A motor has to be joined to a steel ring gear whose rear face is the datum here. Going forward into the gear there is an M20 × 0.5 internal thread for 2.9 mm, then a relief to 3.8 mm and a plain 19.4 mm bore. A loose washer that retains the planets has its rear face at 6.3 mm, and must keep a little play.

The motor's front face lies 3 mm behind the datum. It has a boss of 9.97 mm, 1.5 mm high, and three M2 tapped holes on a 15 mm circle, 2.8 mm deep. The motor's 6.2 mm pinion passes through the middle and must enter the planets unseen, 3.6 mm before the joint is home. Reversing torque is 0.18 Nm at worst. Make 2,000 a year.

Brass does not gall in a fine steel thread, and it turns and mills quickly. The 22 mm rim seats on the gear's face and alone sets the depth.

The nose is 19.37 mm across and reaches 6.2 mm in, which leaves the washer 0.1 mm. The gear's thread crests, about 19.46 mm across, guide it from 6.2 mm before home, so the pinion is already central when its teeth meet the planets at 3.6 mm. The thread engages over 2 mm. Thread locker goes on it and on the three motor screws, since the reversing torque would work them loose if dry: on the 100 mm² of M20 thread that the scallops leave, even 1 N/mm² holds 1 Nm against the 0.18 Nm.

Three M2 × 5 screws hold the motor, with 3 mm of brass under their heads and 2 mm of thread in the motor. The heads sit in scallops 4.2 mm wide that open outward. These take about a fifth of the thread's circumference, and leave 1.4 mm of wall to the 8 mm centre bore. A 10 mm recess, 1.8 mm deep, centres the motor's boss without touching its end.

The part in FreeCAD (millimetres):

```python
"""Motor adapter."""

import FreeCAD as App
import Part
from FreeCAD import Vector

BODY_D = 22
FLANGE_L = 5
HOUSING_L = 9.3
RING_L = 20.7
ADAPTER_L = 3
M2_CLEAR = 2.2
SEAM, EDGE, LEAD_IN = 0.15, 0.2, 0.3  # chamfers
PILOT_PLAY = 0.03
OUT_W = 5
SHOULDER_L = 0.5
RACE_T = 1
DISC_T = 2.5
ROLLER_D = 1.5
SETTING_L = 2.2
THREAD_D = 20
RELIEF_W = 0.9
RELIEF_D = 19.3
PLANET_W = 3.8
PLANET_PLAY = 0.2
END_PLAY = 0.1
CARRIER_T = 4
WASHER_T = 0.3
NOSE_D, ADAPTER_THREAD_L, ADAPTER_BORE = 19.4, 2.9, 8  # the adapter's pilot, its thread with the relief, and the sun's way through it
MOTOR_PCD = 15
MOTOR_SCREWS = 3
SCALLOP_W = 4.2
MOTOR_PILOT_D = 10
MOTOR_PILOT_L = 1.5
Z_HOUSING = -FLANGE_L
Z_RING = Z_HOUSING - HOUSING_L
Z_ADAPTER = Z_RING - RING_L
Z_RACE = Z_HOUSING
Z_DISC = Z_RACE - RACE_T - ROLLER_D
Z_REAR_RACE = Z_DISC - DISC_T - ROLLER_D
Z_SETTING = Z_REAR_RACE - RACE_T
Z_CARRIER = Z_SETTING - SETTING_L
CARRIER_L = OUT_W + SHOULDER_L + CARRIER_T
Z_PLANET = Z_CARRIER - CARRIER_L - PLANET_PLAY
Z_WASHER = Z_PLANET - PLANET_W - PLANET_PLAY


def contour(outside, inside):
    """Outside and inside of a turned piece as (diameter, z), front to rear. A third number chamfers that corner."""
    loop = [*outside, *reversed(inside)]
    corners = []
    for k, (d, z, *chamfer_by) in enumerate(loop):
        if not chamfer_by:
            corners.append([(d, z)])
            continue
        ways = [Vector((other[0] - d) / 2, other[1] - z, 0).normalize() * chamfer_by[0] for other in (loop[k - 1], loop[(k + 1) % len(loop)])]
        corners.append([(d + 2 * way.x, z + way.y) for way in ways])
    return sum(corners[:len(outside)], []), sum(corners[len(outside):], [])[::-1]


def half_section(shape):
    outside, inside = shape
    points = [Vector(d / 2, 0, z) for d, z in [*reversed(outside), *inside]]
    return Part.Face(Part.makePolygon([*points, points[0]]))


ADAPTER_NOSE, PILOT_FLOOR = Z_WASHER - WASHER_T - END_PLAY - Z_ADAPTER, MOTOR_PILOT_L + LEAD_IN - ADAPTER_L
ADAPTER = contour(
    [(NOSE_D - PILOT_PLAY, ADAPTER_NOSE, LEAD_IN), (NOSE_D - PILOT_PLAY, ADAPTER_THREAD_L + LEAD_IN), (THREAD_D, ADAPTER_THREAD_L), (THREAD_D, RELIEF_W),
     (RELIEF_D, RELIEF_W), (RELIEF_D, 0), (BODY_D, 0, SEAM), (BODY_D, -ADAPTER_L, SEAM)],
    [(ADAPTER_BORE, ADAPTER_NOSE, EDGE), (ADAPTER_BORE, PILOT_FLOOR), (MOTOR_PILOT_D, PILOT_FLOOR), (MOTOR_PILOT_D, -ADAPTER_L, LEAD_IN)])

axis = Vector(0, 0, 1)
adapter = half_section(ADAPTER).revolve(Vector(0, 0, 0), axis, 360)

# scallops for the screw heads, open through the thread
x, r = MOTOR_PCD / 2, SCALLOP_W / 2
start, end = Vector(x, r, 0), Vector(x, -r, 0)
round_end = Part.Arc(start, Vector(x - r, 0, 0), end).toShape()
sides = Part.makePolygon([end, Vector(x + SCALLOP_W, -r, 0), Vector(x + SCALLOP_W, r, 0), start])
scallop = Part.Face(Part.Wire([round_end, *sides.Edges])).extrude(Vector(0, 0, ADAPTER_NOSE))
hole = Part.makeCylinder(M2_CLEAR / 2, ADAPTER_L + ADAPTER_NOSE, Vector(x, 0, -ADAPTER_L))
for tool in (scallop, hole):
    for k in range(MOTOR_SCREWS):
        adapter = adapter.cut(tool.rotated(Vector(0, 0, 0), axis, k * 360 / MOTOR_SCREWS))

result = adapter.removeSplitter()
Part.show(result)
```
